Needed: a lit circle round the power button of a robot cleaner, 200,000 a year.

- Heights count from the underside of the front panel, which is 2.6 mm thick and has a 20.3 mm hole.
- The shell under the panel has a recess 23.2 mm across and 1.2 mm deep, with an 18.6 mm opening through its floor.
- The button is 16.4 mm across and ends flush with the panel. Its collar is 18.0 mm across, with its top at −0.4 mm; it moves down 0.25 mm when pressed.
- The collar is smaller than the panel's hole, so this part must also keep the button from coming out.
- Lamps sit on a board 9.4 mm below the panel's underside.
- Fingers and damp cloths touch the top, which should be flush.

Two jobs meet in one small section: passing light and holding the button down. The visible ring runs from 16.8 to 20 mm across, which leaves 0.2 mm to the button and 0.15 mm to the panel all round.

Below the panel it steps out to a flange 22.9 mm across and 1.2 mm thick. This fills the recess and is trapped when the panel goes on, so it needs no glue or screw. The flange's bore is 18.4 mm, wider than the button's collar. The collar can move inside it, while the narrower ring above covers the collar's edge and stops it after 0.4 mm.

Moulded polycarbonate passes light and is tough enough for such a thin ring. The gate is on the flange, where its mark is hidden. Light has to come up past the collar through a gap of 0.3 mm, so brightness is to be tested.

The part in CadQuery (millimetres):

```python
"""Light ring. Here z counts up from the floor under the robot; the front panel's underside lies at DECK_Z and its top at TOP_Z."""

import cadquery as cq

DECK_Z = 79.4
TOP_Z = 82
BUTTON_D = 16.4
LIGHT_RING_D = 20


def make_light_ring():
    r, bore = LIGHT_RING_D / 2, BUTTON_D / 2 + 0.2
    deck = cq.Workplane("XY", origin=(0, 0, DECK_Z))
    guide = deck.circle(r).circle(bore).extrude(TOP_Z - DECK_Z)
    flange = deck.circle(r + 1.45).circle(bore + 0.8).extrude(-1.2)
    return guide.union(flange)


result = make_light_ring()
```
